One long side of a tracked duct robot's box. It carries a belt's drive and idler. Datum: x from mid-length, y from the lower edge, z outward from the inner face; mm.

- End walls, 76 high, lie at x 110 to 124 at both ends, with M4 threads at x ±117, y 6 and 62. From y 11 to 56 they are hollow toward mid-length, with only a 3 skin beyond x ±121.
- Drive at x 100, y 30.8: a 40 housing bears on the inner face, with a 27.96 x 2.5 spigot and four M3 threads on a 34 circle, at 45 degrees to x. A 28 felt, 1.7 thick when squeezed, lies outside the spigot round a 16 shaft.
- Idler axle at x -100, y 30.8, with flats 10 apart on a 12 neck. It slides 3 toward the near end wall and 14 toward mid-length. A slot washer, 42 x 22 x 3, slides with it on the inner face, and reaches 13 from the axle toward the end wall and 29 toward mid-length. A 24 collar bears on the outer face, and the axle's nut clamps the wall between the two with 9.4 kN.
- Tension block, 12 x 24, at x -50, y 30.8, with M4 threads 15 apart; it takes 400 N along x.
- Pulleys turn at z 7 and beyond.
- The belt pulls 400 N at each axle, at z 27.5.
- Dry dust; 200 a year.

The pulleys leave 7 mm, so the wall is 6 thick and every screw is countersunk from outside. It is milled from 6061 flat bar in two set-ups and anodised.

The end walls sit in rebates 1 deep. These go round a 41 mm pad at each axle, so the 40 mm housing bears on its whole face. The drive's seat is 28 across and 4.2 deep: 2.5 for the spigot and 1.7 for the felt. The idler's slot is 29 long, which is 12 + 14 + 3, and 10.2 wide, so the axle slides but can't turn. The tension block has a seat 1 deep, which takes its push instead of the screws.

Two pockets, 4 deep, save about 85 g and leave a 2 mm skin. At the larger one the belt pulls 23 mm outside the section's centroid: 9.4 N m on a modulus of 132 mm³, or 71 MPa even if the end walls give no help.

The part in CadQuery (millimetres):

```python
"""Side wall. x runs from the idler to the drive, y up, z outward."""

import math
import cadquery as cq

BREAK = 0.3  # broken edge
CLEAR = {3: 3.4, 4: 4.5}  # clearance holes
SINK = {3: 6.72, 4: 8.96}  # ISO 10642 heads
BELT_PITCH = 9.525
BELT_TEETH = 74
BELT_WEB = 0.76
RIB_H = 1.9
PULLEY_TEETH = 32
PITCH_R = PULLEY_TEETH * BELT_PITCH / (2 * math.pi)
AXLE_Y = (BELT_TEETH - PULLEY_TEETH) * BELT_PITCH / 4
AXLE_Z = PITCH_R + BELT_WEB / 2 + RIB_H
BOX_L = 248
WALL_H = 76
FLOOR_Z, FLOOR_T = 18, 2
WALL_Z = FLOOR_Z + FLOOR_T
SIDE_T, SIDE_R = 6, 1.5
REBATE = 1  # locates the end walls
REBATE_PAD, REBATE_R = 41, 2.5  # the rebate goes round a pad at each axle, so the drive housing and the slot washer bear on their whole faces
SIDE_POCKETS, POCKET_DEPTH, POCKET_R = [((19, 38), (114, 60)), ((-72, 58), (56, 20))], 4, 8  # middle and size of each
END_T = 14
SIDE_SCREWS = (6, 62)  # above the lower edge
AXLE_H = AXLE_Z - WALL_Z
WALL_SCREWS = [(end * (BOX_L - END_T) / 2, h) for end in (-1, 1) for h in SIDE_SCREWS]
HOUSING_PILOT = 28
HOUSING_PILOT_L = 2.5
HOUSING_PCD = 34
FELT_ROOM = 1.7
SHAFT_HOLE = 17
AXLE_NECK = 12
SLACK, TAKE_UP = 14, 3  # the idler's travel: inward it gives the 25 of belt that the belt's inner guide rib needs to pass both pulleys
SLOT_L, SLOT_W, SLOT_R = AXLE_NECK + SLACK + TAKE_UP, 10.2, 3
SLOT_X = -AXLE_Y + (SLACK - TAKE_UP) / 2
SLOT_WASHER = (42, 22, 3)
WASHER_NOSE = 13
TAIL_X = SLOT_WASHER[0] - WASHER_NOSE
JACK_BLOCK, JACK_R, JACK_SEAT, JACK_PLAY, JACK_PITCH = (12, 24, 16), 3, 1, 0.1, 15
JACK_X = TAIL_X - AXLE_Y + SLACK + 1 + JACK_BLOCK[0] / 2
JACK_SCREWS = [(JACK_X, AXLE_H + end * JACK_PITCH / 2) for end in (-1, 1)]


def rounded_block(middle, size, radius, height):
    """A block that stands on z = 0, with rounded upright edges."""
    return (
        cq.Workplane("XY", origin=(*middle, 0))
        .box(*size, height, centered=(True, True, False))
        .edges("|Z")
        .fillet(radius)
    )


def bore_tool(d, depth, lead):
    """A bore that goes up from z = 0 on the drive axle, with its lead-in."""
    return (
        cq.Workplane("XZ", origin=(AXLE_Y, AXLE_H, 0))
        .polyline([(0, 0), (d / 2 + lead, 0), (d / 2, lead), (d / 2, depth), (0, depth)])
        .close()
        .revolve(360, (0, 0), (0, 1))
    )


wall = rounded_block((0, WALL_H / 2), (BOX_L, WALL_H), SIDE_R, SIDE_T)
wall = wall.cut(rounded_block((SLOT_X, AXLE_H), (SLOT_L, SLOT_W), SLOT_R, SIDE_T))
wall = wall.cut(cq.Workplane("XY").center(AXLE_Y, AXLE_H).circle(SHAFT_HOLE / 2).extrude(SIDE_T))

pads = (
    cq.Workplane("XY")
    .pushPoints([(-AXLE_Y, AXLE_H), (AXLE_Y, AXLE_H)])
    .circle(REBATE_PAD / 2)
    .extrude(REBATE)
)
rebates = (
    cq.Workplane("XY")
    .pushPoints([(end * (BOX_L - END_T) / 2, WALL_H / 2) for end in (-1, 1)])
    .rect(END_T, WALL_H)
    .extrude(REBATE)
    .cut(pads)
    .edges("|Z")
    .filter(lambda e: abs(e.Center().x) < BOX_L / 2 - END_T + 0.01 and 1 < e.Center().y < WALL_H - 1)
    .fillet(REBATE_R)
)
wall = wall.cut(rebates)

# seat of the tension block
wall = wall.cut(
    rounded_block((JACK_X, AXLE_H), (JACK_BLOCK[0] + JACK_PLAY, JACK_BLOCK[1] + JACK_PLAY), JACK_R, JACK_SEAT)
)
for middle, size in SIDE_POCKETS:
    wall = wall.cut(rounded_block(middle, size, POCKET_R, POCKET_DEPTH))

# seat of the drive housing and its felt
wall = wall.cut(bore_tool(HOUSING_PILOT, HOUSING_PILOT_L + FELT_ROOM, BREAK))

wall = (
    wall.faces(">Z")
    .workplane(origin=(AXLE_Y, AXLE_H, SIDE_T))
    .polarArray(HOUSING_PCD / 2, 45, 360, 4)
    .cskHole(CLEAR[3], SINK[3], 90, SIDE_T)
)
wall = (
    wall.faces(">Z")
    .workplane(origin=(0, 0, SIDE_T))
    .pushPoints(WALL_SCREWS + JACK_SCREWS)
    .cskHole(CLEAR[4], SINK[4], 90, SIDE_T)
)

result = wall
```
